Steel door panels 34 mm thick run along a roller conveyor and must not wander off sideways. Design the upright guide that stands on the steel side rail in the gaps between rollers. Measured from the rail's top, the panel's underside is at 75 mm and its top at 109 mm. Grippers and torches sweep just over the panel, so nothing may rise above it. The rollers leave 171 mm between them. A drifting 20 kg panel, or a person pushing one, can load the guide with 500 N at its tip. There are 22 on each line, 264 a year.

The panel's edge slides past, so the guide should be round: it then meets the edge on a smooth line, whichever way the panel comes. A plain piece of 22.2 mm S235 bar does this. It is sawn to length, tumbled to take off the burrs, welded upright on the rail and painted with the frame.

Its length is 102 mm. The pin covers 27 of the panel's 34 mm edge, so a panel can't easily ride over it, yet its top stays 7 mm below the panel's upper side and clear of tools.

At the weld, 500 N at the tip gives 500 x 102 / 1,078 = 47 MPa, well below the steel's 235 MPa yield. The diameter takes up little of the 171 mm gap, so a hand or a tool still fits beside it.

CAD program (build123d, mm):

```python
"""Guide pin."""

from math import cos, radians, sin
from build123d import *

BED_TOP = 890
PIN_D = 22.225
PIN_TOP = 992
ADD = Mode.ADD


def polar(r, angle):
    return r * cos(radians(angle)), r * sin(radians(angle))


def on_z(x=0, y=0, z=0, angle=0):
    return Plane((x, y, z), (*polar(1, angle), 0), (0, 0, 1))


def disc(d, x=0, y=0):
    return Face(Wire.make_circle(d / 2, on_z(x, y)))


def prism(at, faces, z0, z1, mode=ADD):
    faces = faces if isinstance(faces, list) else [faces]
    extrude([face.moved(at.offset(z0).location) for face in faces], z1 - z0, at.z_dir, mode=mode)


def barrel(at, d, z0, z1, mode=ADD):
    prism(at, disc(d), z0, z1, mode)


with BuildPart() as pin:
    barrel(Plane.XY, PIN_D, 0, PIN_TOP - BED_TOP)

result = pin.part
```
